A micro servo tilts a camera through a toothed sector, and we need the small gear on the servo: one per vehicle, 300 a year, running dry. The sector has module 1 and would have 36 teeth as a full wheel; its axis is parallel, 26.5 mm away. Along the servo's axis, from a datum on the camera's centreline, the sector's teeth lie between 20 and 24 mm.

The servo's metal output has a 20-tooth spline, 4.8 mm across, from 18.7 to 22.5 mm, with an M2.5 thread in its end. Its case ends at 18.6 and a fixed arm begins at 24.3, with a 6.5 mm hole for the screw. A plate stands 10.5 mm from the servo's axis on the side away from the sector. A nearer one, at 7.5 mm, has a window for the gear, from 18.3 to 24.3 mm along the axis and 15 mm high, centred on the axis. Torque reaches 0.2 N m, over 106° of travel; backlash should be about 0.2 mm.

The spacing fixes the count: 26.5 mm at module 1 makes 53 teeth, less 36 leaves 17. That is also about the fewest that a 20° tooth allows without undercut. Its tips run at 9.5 mm radius, 1 mm clear of the farther plate, and pass through the nearer one's window with more than 1 mm to spare above and below.

I print it in PA12. It is 5 mm wide, from 19 to 24 mm, so it covers the sector's 4 mm and keeps 0.3 mm or more to arm and case.

The servo's spline is too fine to print well. The metal cuts its own teeth into the nylon as the M2.5 screw draws the gear on, which leaves no play. The socket is therefore a plain round hole 4.4 mm across, the spline's size across its grooves, and the teeth are cut 0.2 mm deep. If they were printed too, the metal would find little left to cut. The gear goes on before the servo is mounted, since its top starts at 27.5 mm and the arm begins at 24.3; the screw then comes out, and goes back in through the arm's hole. The socket is 3.5 mm deep, with 1.5 mm of nylon above it under the screw's head.

At 0.2 N m the teeth carry 24 N on an 8.5 mm radius. Over 4 mm of face that is about 20 MPa at the root, under half of what PA12 bears.

The model, in FreeCAD:

```python
"""Pinion."""

import math

import FreeCAD as App
import Part
from FreeCAD import Vector

MODULE = 1
PINION_TEETH = 17
BACKLASH = 0.2
CHEEK_Y = 20
CHEEK_T = 4
SPLINE_Y = (18.7, 22.5)
SOCKET_D = 4.4  # the spline's size across its grooves
SIDES = (-1, 1)


def polar(radius, angle):
    return Vector(radius * math.cos(math.radians(angle)), 0, radius * math.sin(math.radians(angle)))


def spline(points):
    curve = Part.BSplineCurve()
    curve.interpolate(points)
    return curve.toShape()


def arc(radius, start, end):
    """An arc about the origin, between two angles."""
    return Part.Arc(polar(radius, start), polar(radius, (start + end) / 2), polar(radius, end)).toShape()


def gear_outline(teeth, first, last):
    """Involute teeth number first to last; tooth 0 lies on +x."""
    pitch_r = MODULE * teeth / 2
    base_r, tip_r, root_r = pitch_r * math.cos(math.radians(20)), pitch_r + MODULE, pitch_r - 1.25 * MODULE
    involute = lambda r: math.degrees(math.sqrt(max(r / base_r, 1) ** 2 - 1) - math.acos(min(base_r / r, 1)))
    half = lambda r: math.degrees((math.pi * MODULE - BACKLASH) / 4 / pitch_r) + involute(pitch_r) - involute(r)
    flank = [root_r + (tip_r - root_r) * k / 4 for k in range(5)]
    edges = []
    for k in range(first, last + 1):
        middle = 360 * k / teeth
        low, high = [spline([polar(r, middle + side * half(r)) for r in flank]) for side in SIDES]
        edges += [low, arc(tip_r, middle - half(tip_r), middle + half(tip_r)), high]
        if k < last or last - first + 1 == teeth:
            edges.append(arc(root_r, middle + half(root_r), middle + 360 / teeth - half(root_r)))
    if last - first + 1 < teeth:
        start, end = polar(root_r, 360 * last / teeth + half(root_r)), polar(root_r, 360 * first / teeth - half(root_r))
        edges += Part.makePolygon([start, Vector(0, 0, 0), end]).Edges
    return Part.Face(Part.Wire(edges))


# The socket is plain: the servo's spline cuts its own teeth into the nylon as the screw draws the gear on
top = CHEEK_Y + CHEEK_T
outline = gear_outline(PINION_TEETH, 0, PINION_TEETH - 1).translated(Vector(0, top, 0))
pinion = outline.extrude(Vector(0, -(top - SPLINE_Y[0] - 0.3), 0))
socket = Part.makeCylinder(SOCKET_D / 2, 4, Vector(0, SPLINE_Y[1], 0), Vector(0, -1, 0))
hole = Part.makeCylinder(2.7 / 2, 10, Vector(0, top + 1, 0), Vector(0, -1, 0))
pinion = pinion.cut(socket).cut(hole)

result = pinion
Part.show(result)
```
